A moulded cover closes the motor side of the robot's shoulder link. Seal its rim against dust and oil mist; 400 a year.

Origin on the joint's axis, x along the link.
- Cover's edge: a round end of radius 99 about the origin, drawn in by 60 mm hollows to sides 88 either side of the middle, and a square end at x = 207 with 16 mm corners.
- The link's milled rim is a land 14 mm wide inside that edge.
- Between screws the cover meets the foam with its wall, 2.5 mm thick.
- A harness bracket 3 mm thick lies across the rim from x = 141.5 to 168.5, and ends at y = ±83.5. Keep the gasket off it.
- Ten M4 screws: (-92, 0), (-59.1, ±70.5), (16, ±90.6), (105, ±81), (197, ±76), (200, 0).
- Round each the cover has a foot, 7.4 mm across and 1 mm high, which stands on the rim and sets the gap.
- The cover's gate is at (-99, 0) and can leave a stub up to 6 mm wide.

The cover is plastic and must not bow between screws.

A plastic rim bows if the seal pushes back hard, so the material is closed-cell foam. At 1.5 mm thick it is squeezed by a third when the cover's feet reach the rim, and the feet take the screws' force.

The outline follows the cover and stands 0.4 mm proud of it, which hides small errors in laying. Between screws the band is about 4 mm wide, enough to seal and easy to press. It takes the full 2.5 mm of the cover's wall, and its inner edge at y = ±84 passes the harness bracket with 0.5 mm to spare. At each screw it swells inward to 7 mm from the screw's centre, leaving 3.2 mm of foam on that side of the hole. These lobes reach about to the inner edge of the rim's land.

Holes of 7.6 mm slip over the 7.4 mm feet, so the cover itself locates the gasket. At the gate an 8 mm wide notch sets the foam 0.6 mm back from the cover's edge, clear of the stub. One stroke of a steel-rule die cuts it all.

CAD program (CadQuery, mm):

```python
"""Cover gasket 1."""

import math
import cadquery as cq


def round_end(radius, *angles):
    return [(-radius * math.cos(math.radians(a)), radius * math.sin(math.radians(a))) for a in angles]


COVERS = {
    1: dict(plan=(99, 88, 207, 16, 60), top=(50, 44, 150, 20, 60), high=52, swell=(0.55, 0.5), recess=13, screws=round_end(92, 0, 50, 100) + [(105, 81), (197, 76), (200, 0)]),
    2: dict(plan=(104, 75, 238, 16, 36), top=(56, 46, 190, 22, 60), high=50, swell=(0.55, 0.45), recess=13, screws=round_end(97, 0, 46, 104) + [(102, 68), (228, 64), (231, 0)]),
    3: dict(plan=(76, 74, 205, 14, 200), top=(24, 23, 134, 14, 200), high=54, swell=(0.5, 0.5), recess=12, screws=round_end(69, 0, 61) + [(44, 67), (122, 67), (195, 64), (198, 0)]),
    4: dict(plan=(68, 47, 166, 16, 30), top=(30, 24, 122, 14, 60), high=52, swell=(0.55, 0.7), recess=12, screws=round_end(61.5, 0, 50, 100) + [(85, 40), (156, 36)]),
    5: dict(plan=(61, 56, 130, 16, 60), top=(20, 19, 92, 14, 60), high=43, swell=(0.3, 0.55), recess=10, screws=round_end(54.5, 0, 90) + [(66, 49.5), (120, 45)]),
    6: dict(plan=(58, 46, 124, 16, 24), top=(24, 22, 80, 14, 60), high=47, swell=(0.58, 0.8), recess=13, screws=round_end(51, 0, 48, 100) + [(58, 39), (114, 35)]),
}
GASKET = 1.5
GASKET_BAND = 4
COVER_FOOT = 7.4
FOOT_PLAY = 0.2
GATE_RELIEF = dict(wide=8, deep=0.6)  # the gaskets stand back from a cover's edge where its gate leaves a stub


def keyhole(radius, half, length, corner, waist, inset=0):
    """A cover's outline: a round end about the joint, a waist, two sides and a slightly crowned square end."""
    radius, half, length, corner, waist, crown = radius - inset, half - inset, length - inset, max(corner - inset, 4), waist + inset, 1500
    turn = math.asin((half + waist) / (radius + waist))
    ray, out = cq.Vector(math.cos(turn), math.sin(turn), 0), cq.Vector(0, 1, 0)
    hollow = ray * (radius + waist)
    away = cq.Vector(math.sqrt((crown - corner) ** 2 - (half - corner) ** 2), half - corner, 0).normalized()
    centre = cq.Vector(length - crown, 0, 0) + away * (crown - corner)
    side = [ray * radius, hollow - (ray + out).normalized() * waist, hollow - out * waist, centre + out * corner, centre + (out + away).normalized() * corner, centre + away * corner]
    a, b = ([(p.x, way * p.y) for p in side] for way in (1, -1))
    return (
        cq.Workplane("XY")
        .moveTo(*a[0])
        .threePointArc((-radius, 0), b[0])
        .threePointArc(b[1], b[2])
        .lineTo(*b[3])
        .threePointArc(b[4], b[5])
        .threePointArc((length, 0), a[5])
        .threePointArc(a[4], a[3])
        .lineTo(*a[2])
        .threePointArc(a[1], a[0])
        .close()
    )


def cover_screws(n):
    return [(x, y * side) for x, y in COVERS[n]["screws"] for side in ((1, -1) if y > 1 else (1,))]


def gasket_window(n):
    screws = cover_screws(n)
    lobe = COVER_FOOT / 2 + 3.3
    lobes = cq.Workplane("XY").pushPoints(screws).circle(lobe).extrude(GASKET)

    def on_lobe(edge):
        c = edge.Center()
        return any(abs(math.dist((c.x, c.y), p) - lobe) < 1e-3 for p in screws)

    # round the points left between the lobes and the outline
    return keyhole(*COVERS[n]["plan"], GASKET_BAND).extrude(GASKET).cut(lobes).edges("|Z").filter(on_lobe).fillet(1)


n = 1

relief = (
    cq.Workplane("XY")
    .center(GATE_RELIEF["deep"] - COVERS[n]["plan"][0] - 4 / 2, 0)
    .rect(4, GATE_RELIEF["wide"])
    .extrude(GASKET)
    .edges("|Z")
    .fillet(0.5)
)
holes = cq.Workplane("XY").pushPoints(cover_screws(n)).circle((COVER_FOOT + FOOT_PLAY) / 2).extrude(GASKET)

gasket = keyhole(*COVERS[n]["plan"], -0.4).extrude(GASKET).cut(gasket_window(n)).cut(relief).cut(holes)

result = gasket
```
